A rolling tool cabinet needs a piece under its floor that carries the two castors at its far end, which don't swivel. Take the castors' mounting plane as height zero and the middle of the cabinet's depth as the datum: the castor centres lie 185 mm to the front and to the rear, each with four M8 bolts at 80 mm along the cabinet by 60 mm across its depth. The floor, of 1.5 mm stainless sheet, has its underside at 28.5 mm and is flat for 225.5 mm either way, and its end flange stands 76.7 mm outboard of the castors' centre line. Each wheel pushes up with as much as 1,700 N, while the floor's load comes down spread along the piece. The castors are bolted on from below when the body is closed, so nobody can hold a nut above; shop floors are damp, and 2,000 pieces are needed a year.

The piece has to bridge 28.5 mm between castors and floor and spread two point loads. A hat section does both: a base 112 mm wide for the castor plates, two upright webs, and a lap on each side to spot weld to the floor.

It is stainless 430, 2.5 mm thick, laser cut and folded with an inside radius of one thickness. The same steel as the floor welds easily and needs no paint in the damp.

It runs the full 451 mm of flat floor, because the outer bolts sit 215 mm from the middle. With the floor's load spread evenly, each half bends under 1,700 N × (185 − 113) mm = 122 N·m. The section modulus is about 3,000 mm³, which gives 40 MPa.

The eight holes are 10.5 mm, not 9 mm, since they take the pilots of M8 weld nuts. The nuts sit on the base inside the channel, so the bolts need a tool from below only.

The part in CadQuery (millimetres):

```python
"""Fixed castor channel."""

import cadquery as cq

T = 0.8
FLOOR_T = 1.5
PLATE_T = 2.5
BACK = 230
SILL = 30
Y_BACK = BACK - 2 * T  # inner face of the back
CHANNEL_W = 112
CHANNEL_LAP = 17
Y_FIXED = 185  # the two at the far end don't swivel, and stand as far apart as the body allows
Y_CHANNEL_END = Y_BACK - FLOOR_T - 1.4  # the laps end at the floor's bend
WELD_NUT_HOLE = 10.5
CASTOR_BOLTS = (60, 80)

y = Y_FIXED
bolts = CASTOR_BOLTS[::-1]

x, z = CHANNEL_W / 2, SILL - FLOOR_T - PLATE_T
lap_end = x + CHANNEL_LAP
x_inner = x - PLATE_T  # inner faces of the webs
top = z + PLATE_T

channel = (
    cq.Workplane("XZ")
    .polyline([
        (-lap_end, z), (-x, z), (-x, 0), (x, 0), (x, z), (lap_end, z),
        (lap_end, top), (x_inner, top), (x_inner, PLATE_T),
        (-x_inner, PLATE_T), (-x_inner, top), (-lap_end, top),
    ])
    .close()
    .extrude(Y_CHANNEL_END, both=True)
)

# insides of the bends, then their outsides
channel = (
    channel.edges("|Y")
    .filter(lambda e: abs(e.Center().x) < x + 1 and 1 < e.Center().z < top - 1)
    .fillet(PLATE_T)
)
channel = (
    channel.edges("|Y")
    .filter(lambda e: abs(e.Center().x) < x + 1 and not 1 < e.Center().z < top - 1)
    .fillet(2 * PLATE_T)
)

holes = (
    cq.Workplane("XY")
    .pushPoints([
        (i * bolts[0] / 2, side * y + j * bolts[1] / 2)
        for side in (-1, 1) for i in (-1, 1) for j in (-1, 1)
    ])
    .circle(WELD_NUT_HOLE / 2)
    .extrude(PLATE_T)
)

result = channel.cut(holes)
```
